- Lower body of a plug-in obstacle sensor for a drone. It holds the servo that turns the sensor, and the owner pushes it in and pulls it out by hand.
- Datum: the sensor's turning axis and the floor of the well it enters.
- Well: 24.9 mm wide at the floor, 25.6 mm near the mouth, 21 mm deep. A slot on each side, at ±x, is 5.7 mm wide at its upper edge, 17.2 mm up.
- Well floor: a socket at y −7.8 for four pins at 2 mm pitch, which reach 3.4 mm below the floor; a 3.3 mm hole at y +8.
- Servo: 8.2 × 15.6 mm in plan, output at y 6.65, 3.6 mm from its end; 30 mN m. It is glued in, and its gear of 19 teeth drives one of 14 on the head.
- Pin header: 8.0 × 2.0 mm in plan, glued into this part's floor.
- The sensor's pedestal closes the top and rests on the well's mouth. Its two bosses, at x ±8.2, end 3.0 mm up and take 1.7 mm screws.
- The pins must never meet the socket askew.
- 100,000 a year.

The well asks for a round cup, and the hand for a snap that lets go both ways. Both come in one ABS injection moulding with walls of 1.0 to 1.1 mm.

Two tongues are slit out of the wall, each 11.7 mm long, with a barb 10.1 mm from its root, ramped on both sides. Each barb must bend in by 0.6 mm to pass the well. At its root a tongue is 1.1 mm thick and curved, so its outer face lies 0.64 mm from the neutral line. The strain there is 3 × 0.64 × 0.6 / 10.1² = 1.1 %. That is about the limit for ABS in repeated use, with nothing to spare, so the first mouldings must be plugged in and out many times before release.

A 3 mm key reaches 1.2 mm further down than the contact pins, so it finds its hole before they touch the socket. It also takes the reaction of the turning head, at most 22 mN m / 8 mm, about 3 N.

A raised rim 2.8 mm high locates the servo with 0.1 mm of gap. The pedestal's screws enter from below with their heads sunk, so they stay clear of the well's floor, 0.2 mm under the cup. A flat on the outside keeps the gate mark clear of the well, and leaves 0.7 mm of wall at the rim.

Round screw bosses alone would stand only 0.2 mm from the servo's rim and 0.3 mm from the cup's wall, and mould steel that thin would soon break. So a web 4.4 mm wide joins each boss to both, up to the boss's height, 1.7 mm above the cup's floor. The steel beside the webs is at least 1.2 mm thick. The plastic there is up to about 2.4 mm thick, and any sink mark stays hidden in the well or behind the servo.

The slot for the pin header is 8.2 × 2.2 mm. At the header's own size it would leave no room for tolerance or glue; this gives 0.1 mm on each side.

The part in CadQuery (millimetres):

```python
"""Turret plug. The cup that snaps into the cover's well and holds the servo. Drawn about the turning axis, with z 0 lying 52 mm below the well's floor."""

import cadquery as cq

WALL = 1.2
ST17 = dict(clear=2.0, sink=3.5)
MOUND_Z = 73
WELL_D = 25.6
WELL_FLOOR = 52
GEAR_MODULE = 0.4
SPINDLE_TEETH = 14
SERVO_TEETH = 19
SERVO_Y = GEAR_MODULE * (SPINDLE_TEETH + SERVO_TEETH) / 2 + 0.05
TURRET_SCREW_X = 8.2
PLUG_Y = -7.8
KEY_Y = 8
KEY_D = 3
SERVO = (8.2, 15.6, 15.6)
CUP_Z, CUP_WALL, TONGUE_HALF, TONGUE_ROOT, SNAP_Z, SNAP_BARB = WELL_FLOOR + 0.2, 1.0, 2.5, 58.5, 68.6, 0.55


def level(z, y=0):
    """A horizontal workplane at height z, centred on (0, y)."""
    return cq.Workplane("XY", origin=(0, y, z))


def turned(profile, y=0):
    """A profile of (radius, height) revolved about the vertical through (0, y)."""
    return cq.Workplane("XZ", origin=(0, y, 0)).polyline(profile).close().revolve(360, (0, 0), (0, 1))


def servo_block(gap):
    """The servo's plan with rounded corners, grown by gap and standing on the cup's floor."""
    return (
        level(CUP_FLOOR, SERVO_Y + 3.6 - SERVO[1] / 2)
        .rect(SERVO[0] + 2 * gap, SERVO[1] + 2 * gap)
        .extrude(2.8)
        .edges("|Z")
        .fillet(1.5 + gap)
    )


TURRET_SCREWS = [(s * TURRET_SCREW_X, 0) for s in (-1, 1)]
CUP_FLOOR, CUP_SEAT, GATE_FLAT = CUP_Z + 1.1, CUP_Z + 2.8, 0.48

r = WELL_D / 2
cup = turned([(0, CUP_Z), (r - 0.9, CUP_Z), (r - 0.48, CUP_Z + 0.4), (r - 0.19, SNAP_Z), (r - 0.26, MOUND_Z), (r - CUP_WALL - 0.26, MOUND_Z), (r - CUP_WALL - 0.56, CUP_FLOOR), (0, CUP_FLOOR)])

# a flat keeps the gate's mark off the well
gate_flat = (
    cq.Workplane("YZ")
    .polyline([(r - GATE_FLAT - 0.17, CUP_Z), (r, CUP_Z), (r, MOUND_Z), (r - GATE_FLAT - 0.05, MOUND_Z), (r - GATE_FLAT, SNAP_Z)])
    .close()
    .extrude(5, both=True)
)
cup = cup.cut(gate_flat)

half = [(TONGUE_HALF + 1.3, MOUND_Z + 0.1), (TONGUE_HALF + 1, TONGUE_ROOT), (TONGUE_HALF, TONGUE_ROOT), (TONGUE_HALF - 0.15, SNAP_Z + 1.6)]
tongue_slits = (
    cq.Workplane("YZ")
    .polyline(half + [(-y, z) for y, z in half[::-1]])
    .close()
    .extrude(14, both=True)
)
cup = cup.cut(tongue_slits)

# a barb on each tongue, ramped both ways
barbs = turned([(r - 0.5, SNAP_Z - 1), (r + SNAP_BARB, SNAP_Z - 0.1), (r + SNAP_BARB, SNAP_Z + 0.1), (r - 0.5, SNAP_Z + 1)])
barbs = barbs.intersect(level(SNAP_Z).box(2 * (r + 1), 2 * (TONGUE_HALF - 0.2), 2))
cup = cup.union(barbs)

servo_rim = (
    servo_block(1.2)
    .cut(servo_block(0.1))
    .intersect(level(CUP_FLOOR).circle((WELL_D - 2.2) / 2).extrude(3))
)
cup = cup.union(servo_rim)

bosses = level(CUP_FLOOR).pushPoints(TURRET_SCREWS).circle(5.4 / 2).extrude(CUP_SEAT - CUP_FLOOR)
# a web joins each boss to the servo's rim and the cup's wall, where the mould's steel would be too thin
webs = (
    level(CUP_FLOOR)
    .pushPoints([(s * (4.8 + 11.5) / 2, 0) for s in (-1, 1)])
    .rect(11.5 - 4.8, 2 * 2.2)
    .extrude(CUP_SEAT - CUP_FLOOR)
)
cup = cup.union(bosses).union(webs)

cup = cup.cut(level(CUP_Z).pushPoints(TURRET_SCREWS).circle(ST17["sink"] / 2).extrude(CUP_SEAT - WALL - CUP_Z))
cup = cup.cut(level(CUP_Z).pushPoints(TURRET_SCREWS).circle(ST17["clear"] / 2).extrude(CUP_SEAT - CUP_Z))
cup = cup.cut(level(CUP_Z, PLUG_Y).rect(2 * 4.1, 2 * 1.1).extrude(CUP_FLOOR - CUP_Z))  # 0.1 round the pin header, for glue

# the key enters before the pins do
key = turned([(0, CUP_Z - 4.8), (KEY_D / 2 - 0.6, CUP_Z - 4.8), (KEY_D / 2 - 0.05, CUP_Z - 4.2), (KEY_D / 2, CUP_Z), (0, CUP_Z)], KEY_Y)
cup = cup.union(key)

result = cup
```
